Closing the blades of a 78 mm suction impeller keeps air from leaking back over their tops; this piece does that, at 24,000 rpm. From the impeller's back face, the blade tops, in nylon with 30 % glass, form a cone from 8.0 mm high at radius 17 to 5.5 mm at radius 39, each with a 1.3 mm pin on radius 28 that rises 1.2 mm above it, nine in all. Along each blade's top runs a ridge 0.4 mm high, which melts in the ultrasonic weld. The fixed housing above has a skirt that reaches into the eye, 16.4 mm in radius and down to 8.8 mm; round it a groove lies at 11.3 mm out to radius 18.5, and from there the roof lies at 10.8 mm out to radius 24, then slopes to 8.2 mm at radius 39. The finished rotor needs material that can be cut away for balance. 30,000 a year.

The shroud must weld to glass-filled nylon blades and carry its own spin at 98 m/s, so it is moulded in the same PA6-GF30. It is about 1.2 mm thick, which brings the pins flush with its top.

- **Eye:** a collar of inner radius 16.95 mm rises to 10.3 mm round the housing's skirt. They overlap by 1.5 mm with a gap of about 0.5 mm, which throttles the air that leaks back.
- **Location:** nine holes of 1.34 mm fit the pins with 0.04 mm of play, so the shroud is centred before the weld.
- **Balance:** a bead at the rim, 2 mm high, is stock to be cut. It sits at the largest radius, where a small cut does most, and still clears the roof by 0.7 mm.
- **Gates:** three, evenly spaced on the collar's lip, so it fills and shrinks evenly. The lip stands 1 mm below the groove, which leaves room for what remains of the gates.

CAD program (CadQuery, mm):

```python
"""Impeller shroud, with its eye up. The impeller's back face lies at z = 57.6."""

import cadquery as cq

WALL = 2
FAN_MOUTH = 70.4
IMPELLER_R = 39
EYE_R = 17
BLADES = 9
BLADE_TOP = (65.6, 63.1)  # at the eye and at the rim
BLADE_PIN_D, BLADE_PIN_AT = 1.3, (28, -33.75)  # radius and angle of the pin that centres the shroud


def section(*points):
    """A half section (radius, z), to be revolved about Z."""
    return cq.Workplane("XZ").polyline(points).close()


SHROUD_T = 1.2

(eye, rim), collar = BLADE_TOP, FAN_MOUTH - WALL - 0.5
shroud = section(
    (EYE_R, eye),
    (IMPELLER_R, rim),
    (IMPELLER_R - 0.05, rim + 2),
    (IMPELLER_R - 1.5, rim + 2),
    (IMPELLER_R - 2, rim + SHROUD_T + 0.2),
    (EYE_R + 1.4, eye + SHROUD_T - 0.1),
    (EYE_R + 1.35, collar),
    (EYE_R - 0.05, collar),
).revolve(360, (0, 0, 0), (0, 1, 0))

holes = (
    cq.Workplane("XY", origin=(0, 0, rim))
    .polarArray(BLADE_PIN_AT[0], BLADE_PIN_AT[1], 360, BLADES)
    .circle((BLADE_PIN_D + 0.04) / 2)
    .extrude(collar - rim)
)

result = shroud.cut(holes)
```
